- Hollow motor shaft of a robot joint; a slowly turning cable tube, 13 mm outside, passes through it without touching.
- Datum: front face of the front bearing; plus is toward the output.
- Two 6805 bearings (25 × 37 × 7): 0 to −7 and −36 to −43, pressed on from the two ends.
- Shaft seal for 25 mm, at 0 to 4.
- Magnet ring, bore 28.04, bonded, −10 to −32.
- Reducer's wave generator, bore 24.02 with a flat, bonded, 28 to 36.
- Grease seal for 17 mm, at 38 to 41.
- Brake hub, then encoder ring, bore 19 with a flat, −46.5 to −66.5; the ring is bonded and keeps the hub in place.
- 2.9 N·m peak at the motor, 2 N·m at the brake, up to 4,540 rpm.
- 400 a year.

Eight parts have to slide on from two ends, so the diameters fall from the middle outward: 28, 25, 24 and 17 mm to the front, 28, 25 and 19 to the rear. A collar of 31 mm, 2 mm thick, stops the magnet ring at −10. The steps at −7 and −36 stop the bearings.

The bore is 15 mm, which leaves 1 mm round the cable tube. It also leaves thin walls: 1 mm at the nose and 1.4 mm behind the tail's flat. Steel is the choice for that, and 42CrMo4 can be nitrided, which the seals need: at 4,540 rpm the 25 mm track runs at 5.9 m/s, where a lip wants about 55 HRC, and the steel as delivered has about 30. Strength is no issue: 2 N·m at the flatted tail is about 4 MPa of shear.

The shaft is turned, its two flats are milled 0.6 mm deep, and it is nitrided to about 600 HV, 0.2 mm deep. Then the diameters that take a part or a seal are ground, at most 0.03 mm off a side and with no spiral marks under the seals; the bearing seats end 0.01 mm over size, for a light press fit. From 0 to 28 the shaft is 24.97 mm. If the front seat's 25.01 mm ran on to 28, the bearing would be pressed 28 mm along the shaft seal's track and could score it; at 24.97 mm it slides as far as its seat, and the seal still fits. The flats carry the torque to reducer and brake without keys.

CAD program (CadQuery, mm):

```python
"""Rotor shaft 25."""

import math
import cadquery as cq

HEIGHT = 34
STATOR_H = 26
SHAFT = 25
BRAKE_H = 16
FLANGE_T = 4
JOURNAL_GRIP = 0.01
TRACK_PLAY = 0.03  # on the diameter: the front bearing slides over the shaft seal's track to its seat
BRAKE_PILOT = 1.5
BEARING_W = 7
STATOR_SEAT = -8
CAP_T = 12
SHAFT_BORE = 15
TAIL_D = 19
FLAT = 0.6
NOSE_D = 17
NOSE_STEP = 1.5
ENCODER_RING_T = 3.5
ENCODER_RING_GAP = 0.5


def chamfered(profile):
    """A turned profile of (r, z) or (r, z, chamfer), with its chamfers drawn out."""
    points = []
    for k, (r, z, *size) in enumerate(profile):
        for other in (profile[k - 1], profile[(k + 1) % len(profile)]) if size else ():
            share = size[0] / math.dist((r, z), other[:2])
            points.append((r + (other[0] - r) * share, z + (other[1] - z) * share))
        points += [] if size else [(r, z)]
    return points


# Heights in a cartridge: output, next link, wave generator, cap's front, brake's seat and rear, each encoder ring's front
out_face = FLANGE_T + HEIGHT
link_face = 2 * FLANGE_T + HEIGHT
wave = FLANGE_T + HEIGHT - 10
cap = STATOR_SEAT - STATOR_H - 2
rear = cap - CAP_T + BRAKE_PILOT
brake = rear - BRAKE_H
motor_ring = brake - ENCODER_RING_GAP
output_ring = brake - 2 * ENCODER_RING_GAP - ENCODER_RING_T

r, track, nose = (SHAFT + JOURNAL_GRIP) / 2, (SHAFT - TRACK_PLAY) / 2, SHAFT / 2 - 0.5
front, step, tail, seat = link_face - 0.5, out_face - NOSE_STEP, motor_ring - ENCODER_RING_T, SHAFT / 2 + 1.5
shaft_profile = [
    (SHAFT_BORE / 2, front, 0.3), (NOSE_D / 2, front, 0.4), (NOSE_D / 2, step),
    (nose, step, 0.4), (nose, wave), (track, wave, 0.3), (track, 0),
    (r, 0), (r, -BEARING_W), (seat, -BEARING_W), (seat, STATOR_SEAT),
    (seat + 1.5, STATOR_SEAT), (seat + 1.5, STATOR_SEAT - 2), (seat, STATOR_SEAT - 2),
    (seat, cap, 0.4), (r, cap), (r, rear, 0.3),
    (TAIL_D / 2, rear), (TAIL_D / 2, tail, 0.4), (SHAFT_BORE / 2, tail, 0.3),
]

# The flats that drive the wave generator, and the brake and the motor's encoder ring: (x, z from, z to).
shaft_flats = [(nose - FLAT, wave, out_face), (TAIL_D / 2 - FLAT, output_ring, rear)]

result = (
    cq.Workplane("XZ")
    .polyline(chamfered(shaft_profile))
    .close()
    .revolve(360, (0, 0), (0, 1))
)
for x, z0, z1 in shaft_flats:
    result = result.cut(
        cq.Workplane("XY")
        .box(SHAFT - x, 2 * SHAFT, z1 - z0, centered=(False, True, False))
        .translate((x, 0, z0))
    )
```
